A delivery robot needs a lid that holds its screen and covers the drive of a turning door. Datum: the door's axis and the top plate's upper face; +y is the travel direction.

1. Supports with M4 ends: (±84, 160) 80 high and (-168, -48) 60 high. A plain rest stands at (-92, -55), 60 high.
2. The door's domed top is 49 high, flat to radius 125, and falls to radius 187 at height 26. It faces -y and turns 92 degrees toward +x, so nothing may stand in its way. It should show from outside when shut.
3. A belt and pulley reach 65 high, from the axis to x = -168; the pulley on the axis has a radius of 21. Two rubber door stops, 15 across, reach 57 high at (-28, -36) and (35, 29).
4. Carry a touch panel 170 x 104 x 26 (screen 155 x 88), two 40 mm loudspeakers with 2.6 mm rim gaskets, a seven-port microphone disc (six ports on radius 38) and a 16 mm stop button facing +y.
5. Lower rim: radius 202, 15 high at y = 0, falling 10 degrees toward -y. Ledges 0.5 below it catch it at both sides, from y = 0 to 15.
6. A guest leans on the middle with 200 N.
7. 2,000 a year.

The hard part is the door half: a guest may lean there, yet most of it can have no support. The cap is one ABS moulding with a 3 mm skin, and a grid of ribs up to 26 mm deep carries that half back to the supports and the rim. The ribs are 1.8 mm thick at the root, 0.6 of the skin, to limit sink marks on the glossy top.

An arched notch shows the door's dome. The skin clears the door by 3 mm and the ribs by 4.5. The ribs are also cut away over belt and panel.

The top slopes 10 degrees toward the guest, and a raised bezel holds the screen at 6. Three bosses take M4 inserts; the fourth support is only rested on. As drawn, the holes in all four bosses stop 3 mm short of the skin, which leaves plastic 6 mm thick that will sink on the top; they must go 3 mm deeper before the mould is cut. Of each oval loudspeaker grille, only the holes within 16 mm of the middle go through, so they all open inside the gasket.

The stop button's hole is drilled afterwards, across the draw. Deflection under 200 N is to be tested; the arch's edge is the weak place.

CAD program (build123d, mm):

```python
"""Cap. z counts from the floor: the top plate's upper face, the brief's datum, lies at z = 851."""

import functools
import math
from build123d import *

WALL = 3
HEAD_R = 202
SLOPE = 10  # of the cap, down toward the door
CAP_Z, TOP_Z = 866, 937  # on the axis
CAP_ROWS = [(CAP_Z, HEAD_R, HEAD_R), (882, 201.6, 201.6), (926, 200, 193), (930, 198, 190.5), (936, 188, 181), (TOP_Z, 183, 176)]  # z, radius, reach to the rear
NOTCH_R, NOTCH_HALF, NOTCH_APEX, NOTCH_CORNER = 136, 52, 34, 14
NOTCH_ROWS = [(90, -2), (7, 0), (4, 1), (1.5, 3), (-1, 9), (-20, 12)]  # depth, flare of the arch's rolled edge
BEZEL, BEZEL_CORNER, BEZEL_Y, BEZEL_Z, BEZEL_TILT = (208, 134), 14, 88, 963, 6
SCREEN = (155, 88)  # 7 inch
GRILLE_AT, GRILLE, GRILLE_TURN, GRILLE_HOLE, GRILLE_PITCH = [(-140, 56), (140, 56)], (44, 96), 12, 2, 6  # oval fields that follow the rim
GRILLE_OPEN, GRILLE_BLIND = 16, 1.2  # within this radius the holes go through, the rest are so deep
MICROPHONE_AT, MICROPHONE_R, MICROPHONE_HOLE = (0, -70), 38, 1.6
BUTTON_HOLE = 16.2
BOSS_D, PILOT_D = 7, 2.8  # for 3.5 thread-forming screws
CAP_POSTS = [(-84, 160, 80), (84, 160, 80), (-168, -48, 60), (-92, -55, 60)]  # x, y, length; the cap only rests on the last
RIB_T, RIB_H, ARCH_GAP, RIB_GAP = 1.8, 26, 3, 4.5  # the cap's ribs, and how far its arch and its ribs clear the door
CROSS_RIBS = [(4, 46, 210), (-24, -210, 210), (-55, -92, -46), (-55, 46, 210), (-85, 46, 210), (-115, -210, 210)]  # y, x from and to
LONG_RIBS = [(-92, -115, -24), (-46, -115, 30), (46, -115, 30), (75, -115, 30), (95, -115, 30), (115, -115, 200)]  # x, y from and to
RIB_END_Y, RIB_OVER_BELT = 22, 919
PANEL, PANEL_PAD, CLAMP_X, CLAMP_REACH, CLAMP_TAB = (170, 104, 26), (16, 90, 2), 60, 62, 24  # the pad is squeezed from 3
PANEL_SEAL = 1
PANEL_BACK = WALL + PANEL_SEAL + PANEL[2]
DOOR_R = 197.5
DOOR_Z = 545
DOOR_DRAFT = 0.55
DOOR_KNEE_Z, DOOR_KNEE, DOOR_CROWN_R, DOOR_TOP = 877, 24, 130, 900
BIN_H = 323.5
BIN_WALL = 2.5
BIN_FOOT = 8
SHEET = 3
SHELF_Z = 511
SHELF_TOP = SHELF_Z + SHEET
ROOF_Z = SHELF_TOP + BIN_FOOT + BIN_WALL + BIN_H
ROOF_TOP = ROOF_Z + SHEET
BELT_CENTRES = 159.5
UP = (Align.CENTER, Align.CENTER, Align.MIN)
DOWN = (Align.CENTER, Align.CENTER, Align.MAX)
SIDES = (-1, 1)


def tan(degrees):
    return math.tan(math.radians(degrees))


def polar(radius, bearing):
    return radius * math.cos(math.radians(bearing)), radius * math.sin(math.radians(bearing))


def both_sides(half):
    """A closed outline from its right half."""
    return [*half, *((-x, y) for x, y in reversed(half))]


def facing(point, way):
    """A place whose z axis points that way."""
    way = Vector(way)
    return Plane(point, x_dir=Vector(0, 0, 1).cross(way) if way.X or way.Y else (1, 0, 0), z_dir=way).location


def sloped(z, y=0, tilt=SLOPE):
    """A plane that falls toward the door."""
    return Plane((0, y, z), x_dir=(1, 0, 0), z_dir=(0, -tan(tilt), 1))


def on_top(x, y, depth=0):
    """A place on the cap's top face, or so deep below it."""
    return Pos(x, 0, 0) * sloped(TOP_Z + y * tan(SLOPE), y).location * Pos(0, 0, -depth)


BEZEL_PLANE = sloped(BEZEL_Z, BEZEL_Y, BEZEL_TILT)
CLAMP_KNEES = [BEZEL_PLANE.from_local_coords((0, s * CLAMP_REACH, -PANEL_BACK - PANEL_PAD[2])) for s in SIDES]
CLAMP_SCREWS = [(x * CLAMP_X, knee.Y + s * (CLAMP_TAB - 8), knee.Z) for x in SIDES for s, knee in zip(SIDES, CLAMP_KNEES)]
CAP_BACK = [Vector(0, rear, z + rear * tan(SLOPE)) for z, _, rear in CAP_ROWS[1:3]]
STOP_BUTTON = facing((CAP_BACK[0] + CAP_BACK[1]) / 2, (CAP_BACK[1] - CAP_BACK[0]).rotate(Axis.X, -90))  # proud on the cap's leading face, as ISO 13850 asks


def boss(length, outside=BOSS_D, hole=PILOT_D, depth=11):
    """A drafted screw boss: its seat at the origin, its root toward +z."""
    with BuildPart() as post:
        Cone(outside / 2, outside / 2 + length * tan(0.6), length, align=UP)
        Cone(hole / 2, hole / 2 - depth * tan(0.55), depth, align=UP, mode=Mode.SUBTRACT)
        Cone(hole / 2 + 0.3, hole / 2 - 0.1, 0.4, align=UP, mode=Mode.SUBTRACT)
    return post.part


@functools.cache
def door_form(inset=0, below=0):
    """The drum that the door is a sector of: a wall, a knee and a domed top."""
    foot, top = DOOR_Z - below, DOOR_TOP - inset
    radius = lambda z: DOOR_R - inset - (z - DOOR_Z) * tan(DOOR_DRAFT)
    with BuildPart() as form:
        with BuildSketch(Plane.YZ) as half:
            Polygon((0, foot), (radius(foot), foot), (radius(DOOR_KNEE_Z), DOOR_KNEE_Z - 0.7 * inset), (DOOR_CROWN_R - 0.2 * inset, top), (0, top), align=None)
            fillet(half.vertices().sort_by(Axis.X)[2:4], DOOR_KNEE - inset)
        revolve()
    return form.part


def notch_form(grow=0):
    """The arch in the cap that shows the door's domed top."""
    with BuildPart() as form:
        for depth, flare in NOTCH_ROWS:
            more = flare + grow
            with BuildSketch(sloped(TOP_Z - depth - grow / 2)) as plan:
                apex = more / math.sin(math.radians(NOTCH_HALF)) - NOTCH_APEX
                Polygon((0, apex), (-260 * tan(NOTCH_HALF), apex - 260), (260 * tan(NOTCH_HALF), apex - 260), align=None)
                Circle(NOTCH_R - more, mode=Mode.SUBTRACT)
                fillet(plan.vertices().group_by(Axis.Y)[-1], NOTCH_CORNER + more)
        loft(ruled=True)
    return form.part


@functools.cache
def cap_form(inset=0):
    """The cap with its chamfer, door arch and screen bezel."""
    stretch = 1 / math.cos(math.radians(SLOPE))
    with BuildPart() as bezel:
        for depth in (30, inset):
            spread = depth * tan(14) - inset
            with BuildSketch(BEZEL_PLANE.offset(-depth)):
                RectangleRounded(BEZEL[0] + 2 * spread, BEZEL[1] + 2 * spread, BEZEL_CORNER + spread)
        loft(ruled=True)
        fillet(bezel.faces().sort_by(Axis(BEZEL_PLANE.origin, BEZEL_PLANE.z_dir))[-1].edges(), WALL + 1 - inset)
        split(bisect_by=sloped(TOP_Z - 9 - inset))
    with BuildPart() as form:
        for (z, radius, rear), drop in zip(CAP_ROWS, (1, 0, 0.25, 0.7, 0.7, 1)):
            shift = (rear - radius) / 2
            with BuildSketch(sloped(z - drop * inset + shift * tan(SLOPE), shift)):
                Ellipse((radius + shift - inset) * stretch, radius - inset, rotation=-90)
        loft(ruled=True)
        add(notch_form(inset), mode=Mode.SUBTRACT)
        add(bezel.part)
    return form.part


def grille_holes(x, y):
    """The holes of one oval field, each with its depth."""
    rows = [Vector((column + row % 2 / 2) * GRILLE_PITCH, row * polar(GRILLE_PITCH, 60)[1]) for row in range(-10, 11) for column in range(-5, 5)]
    field = [p.rotate(Axis.Z, math.copysign(GRILLE_TURN, x)) for p in rows if math.hypot(p.X / GRILLE[0], p.Y / GRILLE[1]) <= 0.5]
    return [(x + p.X, y + p.Y, 2 * WALL if p.length <= GRILLE_OPEN else GRILLE_BLIND) for p in field]


def cap_openings():
    """Screen opening, loudspeaker grilles and the seven microphones' holes."""
    holes = [hole for place in GRILLE_AT for hole in grille_holes(*place)]
    ports = [(0, 0), *(polar(MICROPHONE_R, bearing) for bearing in range(30, 360, 60))]
    with BuildPart() as openings:
        with BuildSketch(BEZEL_PLANE):
            RectangleRounded(*SCREEN, 2)
        extrude(amount=2 * WALL, dir=(0, 0, 1), both=True)
        for depth in (GRILLE_BLIND, 2 * WALL):
            with Locations(*[on_top(x, y).position for x, y, deep in holes if deep == depth]):
                Cylinder(GRILLE_HOLE / 2, 2 * depth)
        with Locations(*[on_top(MICROPHONE_AT[0] + x, MICROPHONE_AT[1] + y).position for x, y in ports]):
            Cylinder(MICROPHONE_HOLE / 2, 4 * WALL)
    return openings.part


def cap_ribs():
    """They carry the cap's door half, under which the door turns, back to the standoffs and the rim."""
    lean, under = tan(0.55), lambda y: TOP_Z - WALL + y * tan(SLOPE)
    section = both_sides([(RIB_T / 2 - RIB_H * lean, -RIB_H), (RIB_T / 2 + WALL / 3 * lean, WALL / 3)])
    with BuildPart() as ribs:
        for y, start, end in CROSS_RIBS:
            with BuildSketch(Plane.YZ.offset(start)), Locations((y, under(y))):
                Polygon(*section, align=None)
            extrude(amount=end - start)
        for x, start, end in LONG_RIBS:
            with BuildSketch(Plane.XZ.offset(-start)), Locations((x, under(start))):
                Polygon(*section, align=None)
            extrude(amount=(end - start) / math.cos(math.radians(SLOPE)), dir=(0, *polar(1, SLOPE)))
        with BuildSketch(Plane.YZ):  # room for the touch panel
            Polygon((RIB_END_Y, DOOR_TOP), (BEZEL_Y, DOOR_TOP), (BEZEL_Y, BEZEL_Z), (RIB_END_Y + 2, BEZEL_Z), align=None)
        extrude(amount=BEZEL[0] / 2, both=True, mode=Mode.SUBTRACT)
        with BuildSketch(Plane.YZ):  # and for the belt
            Polygon((-RIB_END_Y, DOOR_TOP), (BEZEL_Y, DOOR_TOP), (BEZEL_Y, RIB_OVER_BELT), (2 - RIB_END_Y, RIB_OVER_BELT), align=None)
        extrude(amount=-BELT_CENTRES, mode=Mode.SUBTRACT)
        add(door_form(-RIB_GAP), mode=Mode.SUBTRACT)
    return ribs.part


stop_hole = True

with BuildPart() as bosses:
    add(cap_ribs())
    for x, y, length in CAP_POSTS:
        with Locations((x, y, ROOF_TOP + length)):
            Cone(6, 4.5, RIB_H, align=DOWN, mode=Mode.SUBTRACT)  # the ribs leave room for standoff and insert
            Cylinder(4.5, RIB_H, align=UP, mode=Mode.SUBTRACT)
            add(boss(50, outside=9.5, hole=5, depth=on_top(x, y, WALL + 3).position.Z - ROOF_TOP - length))
    for x, y, z in CLAMP_SCREWS:
        with Locations((x, y, z)):
            add(boss(40, depth=on_top(x, y, WALL).position.Z - z))
    add(cap_form(WALL / 2), mode=Mode.INTERSECT)
with BuildPart() as cap:
    add(cap_form())
    add(cap_form(WALL), mode=Mode.SUBTRACT)
    add(door_form(-ARCH_GAP), mode=Mode.SUBTRACT)
    add(bosses.part)
    add(cap_openings(), mode=Mode.SUBTRACT)
    if stop_hole:
        with Locations(STOP_BUTTON):
            Hole(BUTTON_HOLE / 2, 2 * WALL)

result = cap.part
```
